- The hollow shaft of a powered swivel joint in a water monitor: 2,000 L/min at 8 bar pass through it while it turns.
- Datum: the housing's foot, z = 0. The inlet pipe's socket ends at z = 12.
- Two ball bearings, 60 mm bore, at z = 30 to 40 and 84 to 94. O-rings in the housing seal on 60 mm at z = 16.7 and 25.7.
- A worm wheel, 60 mm bore, sits at z = 40 to 68 and gives up to 56 N m through a 6 x 4 x 25 key.
- A flange with an M60 x 1.5 thread clamps the upper bearing; its face is at z = 116.5. There the next casting has a 58 mm socket, 11.5 deep, to be centred and sealed. Two M6 set screws in the flange, opposite each other at z = 110.5, lock it to the shaft with their 4 mm dog points.
- The jet pushes sideways with 1,300 N, 179 mm above the upper bearing's middle.
- 50 a year.

Water, seals, bearings and gear share one shaft, so I turn it from thick 316 tube: the O-rings need a surface that won't rust or wear through a coating. The 48 mm waterway leaves a 6 mm wall inside the 60 mm journals.

A 64.5 mm collar from z = 68 to 84 does two jobs. The worm wheel comes up against it from below, and the upper bearing is clamped on it from above by the threaded flange. Everything below the collar stays at 60 mm, so the shaft slides down through the lower bearing and the seals.

The jet bends it with 1,300 N x 0.179 m = 233 N m, only some 22 MPa at the thread's root. The key's seat is 2.5 mm deep and leaves 3.5 mm of wall. At the top an 11 mm spigot, 57.94 mm across, centres the next casting and carries its O-ring.

The part in FreeCAD (millimetres):

```python
"""Swivel spindle."""

import math
import FreeCAD as App
import Part
from FreeCAD import Vector

SOCKET_D = 58
SOCKET_DEPTH = 11.5
SPIGOT_L = 11
WATER_D = 48
FIT = 0.06
RING_AT, RING_GROOVE, RING_CORD, DOG_HOLE = 6, 3.4, 2.5, (4.3, 2.2)  # along a spigot from its shoulder; the holes for the dog points
SWIVEL_H = 92
SWIVEL_CAP = 7
SWIVEL_BEARING = (60, 78, 10)
SEAT_ZS = (30, 84)
ABUTMENT = 64.5
STOP_GAP = 5.5
SPINDLE_FLANGE_T = 12
GEAR_W = 12
WORM_Z = 62
GEAR_KEY = (6, 4, 25, 2.5)
X = Vector(1, 0, 0)
Z = Vector(0, 0, 1)
SWIVEL_TOP = SWIVEL_H + SWIVEL_CAP + STOP_GAP + SPINDLE_FLANGE_T  # the face that the next casting is bolted to


def polar(r, angle):
    return r * math.cos(math.radians(angle)), r * math.sin(math.radians(angle))


def section(points):
    """The half section (radius, height) of a round piece."""
    corners = [Vector(r, 0, z) for r, z in points]
    return Part.Face(Part.makePolygon(corners + corners[:1]))


def ring_groove(r, bore_d, z):
    """The groove for an O-ring, which it squeezes by a fifth against the bore."""
    root = bore_d / 2 - 0.8 * RING_CORD
    return (r, z - RING_GROOVE / 2), (root, z - RING_GROOVE / 2), (root, z + RING_GROOVE / 2), (r, z + RING_GROOVE / 2)


def spigot(socket, z, ring=RING_AT, length=SPIGOT_L):
    """The outside of a spigot from its shoulder at z; it centres the joint and carries the seal."""
    r = (socket - FIT) / 2
    return [(r, z), *ring_groove(r, socket, z + ring), (r, z + length - 0.8), (r - 0.8, z + length)]


def dog_holes(r, z, angles):
    d, depth = DOG_HOLE
    holes = []
    for a in angles:
        start = Vector(*polar(r, a), z)
        along = Vector(*polar(-1, a), 0)
        hole = Part.makeCylinder(d / 2, depth, start, along)
        tip = Part.makeCone(d / 2, 0, 0.3 * d, start + along * depth, along)
        holes.append(hole.fuse(tip))
    return holes


JOURNAL = SWIVEL_BEARING[0] / 2 - 0.005
GEAR_TOP = WORM_Z + GEAR_W / 2
FLANGE_Z = SWIVEL_TOP - SPINDLE_FLANGE_T / 2
SPINDLE = ((WATER_D / 2, SOCKET_DEPTH + 1), (JOURNAL - 0.8, SOCKET_DEPTH + 1), (JOURNAL, SOCKET_DEPTH + 3.2), (JOURNAL, GEAR_TOP), (ABUTMENT / 2, GEAR_TOP), (ABUTMENT / 2, SEAT_ZS[1]), (JOURNAL, SEAT_ZS[1]), (JOURNAL, SWIVEL_TOP - 1),
           *spigot(SOCKET_D, SWIVEL_TOP), (WATER_D / 2, SWIVEL_TOP + SPIGOT_L))
DOG_ANGLES = (135, 315)
SPINDLE_HOLES = dog_holes(SWIVEL_BEARING[0] / 2, FLANGE_Z, DOG_ANGLES)  # spotted through the flange once that is tight


def key_slot():
    """The round-ended seat of the gear's key."""
    width, height, length, depth = GEAR_KEY
    x = JOURNAL - depth
    r = width / 2
    top = GEAR_TOP - 2
    bottom = top - length
    a, b = Vector(x, -r, bottom + r), Vector(x, -r, top - r)
    c, d = Vector(x, r, top - r), Vector(x, r, bottom + r)
    wire = Part.Wire([
        Part.LineSegment(a, b).toShape(),
        Part.Arc(b, Vector(x, 0, top), c).toShape(),
        Part.LineSegment(c, d).toShape(),
        Part.Arc(d, Vector(x, 0, bottom), a).toShape(),
    ])
    return Part.Face(wire).extrude(X * height)


def make_swivel_spindle():
    spindle = section(SPINDLE).revolve(Vector(0, 0, 0), Z, 360)
    spindle = spindle.cut(key_slot())
    for hole in SPINDLE_HOLES:
        spindle = spindle.cut(hole)
    return spindle


result = make_swivel_spindle()
Part.show(result)
```
